An oil cooler on a mower sucks its air through fins with gaps of 3.2 mm, which chaff would block within hours. We need a screen for each half of it, 300 a year, that the driver can take off without tools and brush clean.

The cooler is an arch 62 mm wide. The datum is an M6 thread in the top of its corner block, which is 63.5 mm square in side view. The top fins start 33 mm from the datum, and the arch's middle is at 147 mm. The upright fins run from 63.5 to 291 mm below the datum, with their outer face 31 mm from its axis. A floor lies 349 mm below on the tank's side, and 356 mm below from 9 mm short of the cooler's middle on. There up to two 16 mm hoses pass through the screen's face, 338 mm below the datum and 20 mm to either side. A tank stands 2 mm behind the cooler, so the screen must lift straight up.

What passes the screen has to pass the fins, so the slots are 2 mm wide against gaps of 3.2. They sit in rows at a pitch of 3.5 mm, 32 over the top fins and 65 over the upright ones. Each row is two slots of 23 mm with an 8 mm web between them, which leaves a 4 mm rim along both edges. Over the upright fins the web and the two rims alone carry the leg: at 193 MPa they bend for good under 6.5 N at the foot, 284 mm below the top slot, or 16 N halfway down the slots, so the driver should brush it with a hand behind the leg. With undivided slots of 54 mm in 1.21 mm sheet, 1.3 N and 3.3 N would do it, too little for a screen that is handled at all. The web costs 15% of the open area. A laser cuts them all in one run, and 300 a year don't pay for a punching tool.

The sheet is 1.9 mm 5052, folded once into an angle and powder coated. It is exactly as wide as the cooler, so it slides up past the tank. The upright leg stands 2 mm off the corner block and ends 1 mm above the higher floor and 7 mm above the lower one. Notches of 21 mm in its lower corners clear the hoses. Left open, they would also let chaff in, as would the 7 mm gap under the foot: pieces of 5 mm beside a hose, pieces of 10 mm under the one over the lower floor, and far more through a notch where no hose runs. So a 1.5 mm rubber flap is glued inside the foot after coating, from 20 mm above the notches down to the floor, with a 16 mm hole, slit from below, only where a hose runs. It is 62 mm wide, 42 mm high over the higher floor and 48 mm over the lower one, and is turned over for the other half. As the screen lifts, the flap passes the corner block with 0.5 mm to spare.

The top leg ends 0.5 mm short of the arch's middle, where the second half begins. One 6.6 mm hole takes a thumb screw.

The program builds the sheet alone; the rubber flap is a piece of its own.

The part in build123d (millimetres):

```python
"""Chaff screen. Each half lifts off after one thumb screw, which is its origin. It is slotted over the fins, where a hand can brush it."""

from math import acos, sin, tan
from build123d import *

X, Y, Z = Vector(1, 0, 0), Vector(0, 1, 0), Vector(0, 0, 1)  # forward, left, up
SIDES = (-1, 1)  # right, left
T6 = 6.35
CLEAR = {3: 3.4, 4: 4.5, 5: 5.5, 6: 6.6, 8: 9, 10: 11, 12: 13.5, 14: 15, 16: 17, 20: 20.5, 22: 22.5}
DECK_Z = 395
COIL_R = 20
COOLER = Vector(-134, -109, 719)
COOLER_WIDTH = 62
CORNER = 63.5
CORNER_X = 147
FIN_T, FIN_PITCH, FIN_COUNT = 0.3, 3.5, 66  # 1.4 m2 at 5 m/s: about 48 W/K; with tank and hoses, 3.4 kW warm the oil by 52 to 59 K
FIN_LENGTH = (FIN_COUNT - 1) * FIN_PITCH + FIN_T
SCREEN_T, SCREEN_GAP, SCREEN_SLOT, SCREEN_WEB, SCREEN_PITCH = 1.9, 2, (2, 23), 8, 3.5  # what passes its slots passes the fins; the web between each two helps the rims to carry the leg
TANK_BOTTOM = DECK_Z + T6


def at(point, way=Z, x=None):
    """The place whose z axis points along way."""
    return Plane(point, x_dir=x, z_dir=way).location


def side_plane(y):
    """A sketch plane at y whose coordinates are x and z."""
    return Plane.XZ.offset(-y)


def outline(corners, plane=Plane.XY):
    """A face through corners (x, y) or (x, y, radius)."""
    points, turns = [Vector(c[0], c[1]) for c in corners], []
    for k, corner in enumerate(corners):
        p, r = points[k], corner[2] if len(corner) > 2 else 0
        if r:
            back, on = (points[k - 1] - p).normalized(), (points[(k + 1) % len(points)] - p).normalized()
            half = acos(back.dot(on)) / 2
        turns.append((p + back * (r / tan(half)), p + (back + on).normalized() * (r / sin(half) - r), p + on * (r / tan(half))) if r else (p,))
    with BuildSketch(plane) as face:
        with BuildLine():
            for before, turn in zip(turns[-1:] + turns, turns):
                if (turn[0] - before[-1]).length > 1e-6:
                    Line(before[-1], turn[0])
                if len(turn) > 1:
                    ThreePointArc(*turn)
        make_face()
    return face.sketch


def beside(line, t):
    """The corners of a line that runs t to the left of the given one."""
    points = [Vector(*p) for p in line]
    lefts = [Z.cross(b - a).normalized() for a, b in zip(points, points[1:])]
    mitres = [lefts[0], *((a + b) / (1 + a.dot(b)) for a, b in zip(lefts, lefts[1:])), lefts[-1]]
    return [tuple(p + m * t)[:2] for p, m in zip(points, mitres)]


def radiused(line, left, right):
    """The line with one radius where it turns left and another where it turns right."""
    turns = [(b[0] - a[0]) * (c[1] - b[1]) - (b[1] - a[1]) * (c[0] - b[0]) for a, b, c in zip(line, line[1:], line[2:])]
    return [line[0], *((*p, left if turn > 0 else right) for p, turn in zip(line[1:], turns)), line[-1]]


def folded(line, t, r, plane=Plane.XY):
    """The section of a sheet that is bent along line, with its thickness to the left and inside radius r."""
    return outline(radiused(line, r + t, r) + radiused(beside(line, t), r, r + t)[::-1], plane)


def block(xs, ys, zs, r=0, mode=Mode.ADD):
    """A box between the given limits, its upright edges rounded."""
    extrude(outline([(xs[i], ys[j], r) for i, j in ((0, 0), (1, 0), (1, 1), (0, 1))], Plane.XY.offset(zs[0])), zs[1] - zs[0], Z, mode=mode)


def barrels(points, way, d, length, mode=Mode.ADD):
    with Locations(*[at(p, way) for p in points]):
        Cylinder(d / 2, length, align=(Align.CENTER, Align.CENTER, Align.MIN), mode=mode)


def holes(points, way, d, depth):
    barrels(points, way, d, depth, Mode.SUBTRACT)


side, h, foot = -CORNER / 2 - SCREEN_GAP, COOLER_WIDTH / 2, TANK_BOTTOM + 1 - COOLER.Z - CORNER / 2
fields = [(Pos((CORNER / 2 + CORNER_X) / 2 - 1, 0, 0), CORNER_X - CORNER / 2 - 2), (at((side, 0, -CORNER - FIN_LENGTH / 2), X, Z), FIN_LENGTH)]
with BuildPart() as p:
    extrude(folded([(side, foot), (side, 0), (CORNER_X - 0.5, 0)], SCREEN_T, 1.5, side_plane(-h)), COOLER_WIDTH, Y)
    for s in SIDES:  # the hoses pass under its corners, through a rubber flap that is glued on inside
        block((side - 5, 0), sorted((s * (COIL_R - 10), s * h)), (foot, foot + 21), mode=Mode.SUBTRACT)
    holes([(0, 0)], Z, CLEAR[6], SCREEN_T)
    for place, length in fields:
        with Locations(place):
            with GridLocations(SCREEN_PITCH, SCREEN_SLOT[1] + SCREEN_WEB, int(length / SCREEN_PITCH), 2):
                Box(*SCREEN_SLOT, 4 * SCREEN_T, mode=Mode.SUBTRACT)

result = p.part
```
